- Outer skin on one side of a ride-on truck's body. It hides the 10 mm structural wall and closes a 250 × 360 mm service opening in it.
- s is measured along the skin from the start of the rear corner, z from the floor.
- The wall runs straight from s = −349 to 0, turns 77 degrees at 140 mm radius, then follows a flat rear curve of about 2,275 mm radius to the centreline at s = 719. Past s = 203 it is only a sill between z = 432 and 497, and the skin alone closes the drive bay below it.
- Threads in the wall, M5: s = −322 at z = 280, 660 and 1,050; s = −25 at z = 280; s = 260, 470 and 690 at z = 465.
- The legs and rear bumper end at z = 240. At the centreline the cab's entry must stay open above z = 497.
- A scanner cable comes out at the bottom of the centreline.
- No structural load; knocks and condensation.
- 300 a year, removable for service.

The body curves in one direction only, so a flat sheet can follow it. I laser-cut 2 mm DC01, which rolls easily to the 140 mm corner, and powder-coat it. No die is needed.

The lower edge runs at z = 243, just above legs and bumper. The upper edge starts at 1,100 mm on the flank and sweeps down round the corner to 496 mm at the centreline, which leaves the entry open. The sweep is cut in the flat and costs nothing extra.

The sheet stops 1.5 mm short of the centreline, to leave a joint with the other half. A small notch in that bottom corner lets the scanner's cable out. Seven 5.5 mm holes match the threads. Three of them lie along the front edge, where a long free edge would otherwise rattle. With all seven screws out, the cover comes straight off the service opening.

The model, in FreeCAD:

```python
"""Far cover."""

import math
import FreeCAD as App
import Part
from FreeCAD import Vector

CLEAR = {3: 3.4, 4: 4.5, 5: 5.5, 6: 6.6, 8: 9, 10: 11, 12: 13.5, 16: 17.5, 20: 22}
BULK_X = 946
HALF = 635
CORNER_X = 1295
CORNER_R = 140
CORNER_TURN = 77
CORNER_FLAT = 15
SKIN = 2
CORNER_LONG = math.radians(CORNER_TURN) * CORNER_R
REAR_R = (HALF - CORNER_R - CORNER_FLAT * math.sin(math.radians(CORNER_TURN))) / math.cos(math.radians(CORNER_TURN)) + CORNER_R
REAR_LONG, POST_END = math.radians(90 - CORNER_TURN) * REAR_R, CORNER_LONG + CORNER_FLAT
RIM = ((CORNER_LONG, CORNER_R), (CORNER_FLAT, 0), (2 * REAR_LONG, REAR_R), (CORNER_FLAT, 0), (CORNER_LONG, CORNER_R))
RIM_MID = POST_END + REAR_LONG
RIM_FRONT = BULK_X - CORNER_X
COVER_Z = 243
COVER_TOP = 1100
FAR_SWEEP = [(RIM_FRONT - 5, COVER_TOP), (-230, 1084), (-130, 1035), (15, 930), (195, 742), (300, 642), (400, 565), (505, 516), (600, 498), (RIM_MID + 5, 496)]
COVER_SCREWS = [(-322, 280), (-322, 660), (-322, 1050), (-25, 280), (260, 465), (470, 465), (690, 465)]


def rim(s, inset=0, z=0):
    """The point s along a skin of (length, radius) runs, inset from it."""
    x, y, way = min(s, 0), HALF, 0
    for length, radius in (*RIM, (math.inf, 0)):
        run = max(0, min(s, length))
        turn = run / radius if radius else 0
        chord = 2 * radius * math.sin(turn / 2) if radius else run
        x += chord * math.cos(way + turn / 2)
        y -= chord * math.sin(way + turn / 2)
        s, way = s - run, way + turn
    return Vector(x - inset * math.sin(way), y - inset * math.cos(way), z)


def rim_edges(s0, s1, inset):
    ends = [sum(length for length, _ in RIM[:k]) for k in range(len(RIM) + 1)]
    marks = [s0, *(s for s in ends if s0 + 0.01 < s < s1 - 0.01), s1]
    runs = [[rim(s, inset) for s in (a, (a + b) / 2, b)] for a, b in zip(marks, marks[1:])]
    return [Part.LineSegment(a, c).toShape() if ((a + c) * 0.5 - b).Length < 1e-6 else Part.Arc(a, b, c).toShape() for a, b, c in runs]


def wall(s0, s1, inset, t):
    """The plan of a rolled wall along the skin."""
    start, end = [Part.LineSegment(rim(s, inset), rim(s, inset + t)).toShape() for s in (s0, s1)]
    return Part.Face(Part.Wire([*rim_edges(s0, s1, inset), end, *reversed(rim_edges(s0, s1, inset + t)), start]))


def beyond(points, reach):
    """What lies above (reach > 0) or below a line of (s, z) on a rolled wall; its face stands square to the wall, as a beam cuts it."""
    rails = []
    for inset in (-8, 22):
        curve = Part.BSplineCurve()
        curve.interpolate(Points=[rim(s, inset, z) for s, z in points], Parameters=[s for s, _ in points])
        rails.append(curve.toShape())
    return Part.makeRuledSurface(*rails).extrude(Vector(0, 0, reach))


def smooth(points, count=60):
    curve = Part.BSplineCurve()
    curve.interpolate([Vector(s, z, 0) for s, z in points])
    return [(p.x, p.y) for p in curve.toShape().discretize(Number=count + 1)]


def cover_holes():
    return [Part.makeCylinder(CLEAR[5] / 2, 10, rim(s, -1, z), rim(s, 0, z) - rim(s, -1, z)) for s, z in COVER_SCREWS]


plan = wall(RIM_FRONT, RIM_MID - 1.5, 0, SKIN).translated(Vector(0, 0, COVER_Z))
cover = plan.extrude(Vector(0, 0, COVER_TOP + 10 - COVER_Z))
cover = cover.cut(beyond(smooth(FAR_SWEEP), COVER_TOP))
cover = cover.cut(Part.makeBox(20, 28, 16, rim(RIM_MID, 0, COVER_Z) + Vector(-10, -14, -5)))  # for the scanner's cable
for hole in cover_holes():
    cover = cover.cut(hole)

result = cover
Part.show(result)
```
